Two of these brace the nose of a drone sideways, one to each front rotor guard. Each spans from a nylon clamp on the guard to one on the nose, sloping down by 3°.

- Both clamps have 6 mm sockets in line with the slope, with floors 590.8 mm apart. Each grips about 24 mm.
- Each clamp has a 2.6 mm hole upright through its socket. The two holes are 576 mm apart, the first 7 mm from the guard clamp's floor.
- A sideways push of 100 N on the nose is shared: one part is pushed with 50 N while the other is pulled.
- It must not slip out of either clamp. Outdoors; 120 a year.

A long thin strut fails by buckling, so I check the pushed one. About 542 mm lies free between the clamps. Tube of 6 × 0.8 mm has 45 mm⁴, and buckles at π² × 71,700 × 45/542² = 109 N if its ends could tilt freely. That is twice the 50 N, and the clamps' grip adds more.

On the pulled side, friction in a nylon clamp isn't to be trusted for long. So the tube is drilled and reamed across for a 2 mm pin at each end, 7 mm in, which puts the holes 576 mm apart to match the clamps. Both are made in one jig, so that they line up.

The length is 590 mm, 0.8 mm less than the room between the floors, so it never jams. With the pins in the middle of their holes, one end just touches the guard clamp's floor, and all of the 0.8 mm is left at the nose. In 7075-T6 the thin wall stands up well to the pins. Saw, jig and anodising complete it.

The model, in OpenSCAD:

```openscad
// Front rod.

$fn = 96;

motor_x = 600;
rod_d = 6;
link_end = 5;
rod_wall = 0.8;
rod_pin_d = 2;
rod_pin_in = 7;
rod_slope = 3;  // degrees, down from the guard to the nose
eps = 0.01;

front_rod_l = round((motor_x - 17) / cos(rod_slope) + 17 - 2 * link_end - 1);

module tube(diameter, wall, length) {
    difference() {
        cylinder(d = diameter, h = length);
        translate([0, 0, -eps])
            cylinder(d = diameter - 2 * wall, h = length + 2 * eps);
    }
}

module link(diameter, length) {
    difference() {
        tube(diameter, rod_wall, length);
        for (z = [rod_pin_in, length - rod_pin_in])
            translate([-diameter, 0, z])
                rotate([0, 90, 0])
                    cylinder(d = rod_pin_d, h = 2 * diameter);
    }
}

link(rod_d, front_rod_l);
```
